- Joins a stepper motor to the end of a slide's bed, in line with the lead screw.
- Datum: screw axis at the bed's end face; y across, z up.
- Bed: end face from z -14.5 to -6.5, and to -4.5 beyond y ±32.5; 84 mm wide, with a 26 mm notch in the middle. M4 threads at y ±33.5, z -10.5, 12 mm deep.
- Motor: NEMA 17, 42.3 mm square, 0.28 kg. Pilot 22 mm, 2 mm high; M3 threads on a 31 mm square, 4.5 mm deep.
- Torque: 0.42 N m at most.
- The bed screws must be reachable with the motor already on the plate.
- Two needed each year.

The lower motor screws fall at y ±15.5, z -15.5, where their heads would foul the bed's end face. I countersink them from that side so the plate lies flat.

At 6 mm thick, an M3 x 10 screw enters the motor by 4 mm and stops short of the 4.5 mm thread's end. The same thickness holds the whole 2 mm pilot, in a 22.1 mm bore.

The plate is 76 mm wide, which puts the two bed screws outside the motor body. A key reaches them from behind, so motor and plate go on as one. Its 46 mm height just covers the motor. It is milled from 6061-T6, motor side first, since that side locates the shaft.

CAD program (CadQuery, mm):

```python
"""Slide motor plate.

The origin is on the screw axis at the motor's face: x is up, y across, and z runs toward the bed, whose end face is at z = 6.
"""

import cadquery as cq

CLEAR = {3: 3.4, 4: 4.5, 5: 5.5, 6: 6.6, 8: 9}
CSINK = {3: 6.8, 4: 9, 6: 13.5}
EDGE = 0.3  # lead-in and edge break
SLIDE_MOTOR_HOLES, SLIDE_MOTOR_PILOT = 31, 22  # NEMA 17
PILOT_PLAY = 0.1
CORNER_R = 3
BED_Z = 8
AXIS_Z = 14.5
MOTOR_PLATE, MOTOR_PLATE_Y = (46, 76, 6), 33.5

MOTOR_PLATE_HOLES = [(BED_Z / 2 - AXIS_Z, y) for y in (-MOTOR_PLATE_Y, MOTOR_PLATE_Y)]

height, width, thick = MOTOR_PLATE
plate = (
    cq.Workplane("XY")
    .box(height, width, thick, centered=(True, True, False))
    .edges("|Z")
    .fillet(CORNER_R)
    .faces(">Z")
    .workplane()
    .hole(SLIDE_MOTOR_PILOT + PILOT_PLAY)  # NEMA 17 face
)
plate = (
    plate.faces("<Z")
    .edges("%CIRCLE")
    .edges(cq.selectors.RadiusNthSelector(-1))
    .chamfer(EDGE)
)
plate = (
    plate.faces(">Z")
    .workplane()
    .rarray(SLIDE_MOTOR_HOLES, SLIDE_MOTOR_HOLES, 2, 2)
    .cskHole(CLEAR[3], CSINK[3], 90)
    .faces(">Z")
    .workplane()
    .pushPoints(MOTOR_PLATE_HOLES)
    .hole(CLEAR[4])
)

result = plate
```
